A 75 kg indoor robot needs a front bumper plate that moves back 4 mm when touched and trips two switches. Heights are from the floor, distances ahead of the robot's axis. Its face continues the base cover, which reaches 241 mm ahead at height 100 and 246 at height 160, and 254 to 256 at the 45-degree corners. The cover's opening runs from height 78 to 178 in front, drops to 62 beyond 200 mm each side, and ends 92 ahead. Two M5 guide screws seat 218 ahead, 90 to each side, at height 128. The switch levers' tips rest 225.7 ahead, about 55 to each side. A fixed shelf 124 mm wide, at height 120 to 123 and 221 ahead, may take hard pushes. Yearly need: 600.

A light touch anywhere must reach the switches, so the plate has to be stiff but thin. It is a 3 mm skin in PC-ABS, which takes knocks better than plain ABS, moulded with a straight pull ahead and painted.

Two lying webs, 36 mm apart and 2.2 mm thick at the root, turn the skin into a beam between the guides. Five upright webs end 225 mm ahead. They land on the shelf after 4 mm, so a hit in the middle presses the switches no further.

Four drafted bosses do the locating. Two, 90 mm out, take melted-in M5 inserts. Two, 50 mm out, end 226 mm ahead and leave the levers 0.3 mm of play at rest. The ends stop 97 mm ahead of the axis, which leaves 5 mm to the cover for the 4 mm stroke.

The part in CadQuery (millimetres):

```python
"""Bumper."""

import math
import cadquery as cq

WALL = 3  # all large covers
BASE_ROWS = [(20, 223, 242), (58, 233.5, 250), (100, 241, 254.5), (160, 246.3, 256), (235, 248.5, 256)]  # height, reach at the sides, reach at the corners
RED_X = (123, 192)
BUMPER_TOP = 176
BUMPER_LOW = 79.5
BUMPER_HEEL = 64.5
BUMPER_END = -97
BUMPER_TRAVEL = 4
WEB_Z, WEB_X, WEB_T = (110, 146), (0, 20, -20, 59.5, -59.5), (2.2, 1.4)  # the bumper's inner webs: lying, upright, and their root and edge
GUIDE_X = 90
GUIDE_Z = 128
GUIDE_SEAT = -218
SWITCH_X = 50
SWITCH_SEAT = -226
SHELF_HALF, SHELF_EDGE = 62, -221  # the switches' shelf, which also stops the bumper's middle


def polar(r, angle):
    return r * math.cos(math.radians(angle)), r * math.sin(math.radians(angle))


def rod(d, start, way, length, draft):
    """A round boss or bore, which narrows along its way."""
    tip = d / 2 - length * math.tan(math.radians(draft))
    return cq.Workplane(obj=cq.Solid.makeCone(d / 2, tip, length, cq.Vector(*start), cq.Vector(*way)))


def base_plan(z, side, corner):
    """The base's outline at one height: a circle pulled out toward four corners."""
    angles = [135 + 15 * k for k in range(24)]
    points = [cq.Vector(*polar((side + corner) / 2 - (corner - side) / 2 * math.cos(math.radians(4 * a)), a), z) for a in angles]
    return cq.Wire.assembleEdges([cq.Edge.makeSpline(points, periodic=True, parameters=[float(k) for k in range(25)])])


def base_skin(inset=0.0):
    return cq.Workplane(obj=cq.Solid.makeLoft([base_plan(z, side - inset, corner - inset) for z, side, corner in BASE_ROWS]))


def bumper_field():
    """Where the bumper lies: it steps down outside two red windows in the base cover, which end 192 mm to each side (RED_X)."""
    step = RED_X[1] + 6
    front = (
        cq.Workplane("XZ", origin=(0, -50, 0))
        .polyline([(-300, 40), (-step - 8, 40), (-step + 4, BUMPER_LOW), (step - 4, BUMPER_LOW), (step + 8, 40), (300, 40), (300, 200), (-300, 200)])
        .close()
        .extrude(240)
        .edges("|Y")
        .edges(">>Z[1]")
        .fillet(12)
    )
    side = (
        cq.Workplane("YZ", origin=(-290, 0, 0))
        .polyline([(-300, BUMPER_HEEL - 2), (BUMPER_END, BUMPER_HEEL + 0.5), (BUMPER_END, BUMPER_TOP - 1.5), (-300, BUMPER_TOP + 1)])
        .close()
        .extrude(580)
    )
    side = side.edges("|X").edges(">Y").edges("<Z").fillet(10)
    side = side.edges("|X").edges(">Y").edges(">Z").fillet(6)
    return front.intersect(side)


def bumper_webs():
    """Two lying webs make a beam of the skin. The upright ones land on the switches' shelf as the guides bottom,
    so that a hit in the middle presses the switches no further"""
    edge, root, tip = SHELF_EDGE - BUMPER_TRAVEL, -243, -205
    half = [(150, root), (150, -214), (125, tip - 1), (SHELF_HALF + 3, edge)]
    plan = (
        cq.Workplane("XY")
        .polyline(half + [(-x, y) for x, y in half[::-1]])
        .close()
        .extrude(BUMPER_TOP)
        .edges("|Z")
        .filter(lambda e: abs(e.Center().x) < 140)
        .fillet(20)
    )

    def wedge(middle, end):
        return [(root, middle - WEB_T[0] / 2), (end, middle - WEB_T[1] / 2), (end, middle + WEB_T[1] / 2), (root, middle + WEB_T[0] / 2)]

    lying = [cq.Workplane("YZ", origin=(-160, 0, 0)).polyline(wedge(z, tip)).close().extrude(320).intersect(plan) for z in WEB_Z]
    upright = [
        cq.Workplane("XY", origin=(0, 0, WEB_Z[0])).polyline([(u, y) for y, u in wedge(x, edge)]).close().extrude(WEB_Z[1] - WEB_Z[0])
        for x in WEB_X
    ]
    return lying + upright


spots = [(side * x, y, GUIDE_Z) for x, y in ((GUIDE_X, GUIDE_SEAT), (SWITCH_X, SWITCH_SEAT)) for side in (1, -1)]

# Bosses for the guides' M5 inserts, drawn as melted in, and for the switches
hollow = base_skin(WALL)
for x, y, z in spots:
    hollow = hollow.cut(rod(12, (x, y - 30, z), (0, 1, 0), 30, 1))
for web in bumper_webs():
    hollow = hollow.cut(web)

bumper = bumper_field().intersect(base_skin()).cut(hollow)
for p in spots:
    bumper = bumper.cut(rod(6.05, p, (0, -1, 0), 11 if abs(p[0]) == GUIDE_X else 12, 0.6))

result = bumper
```
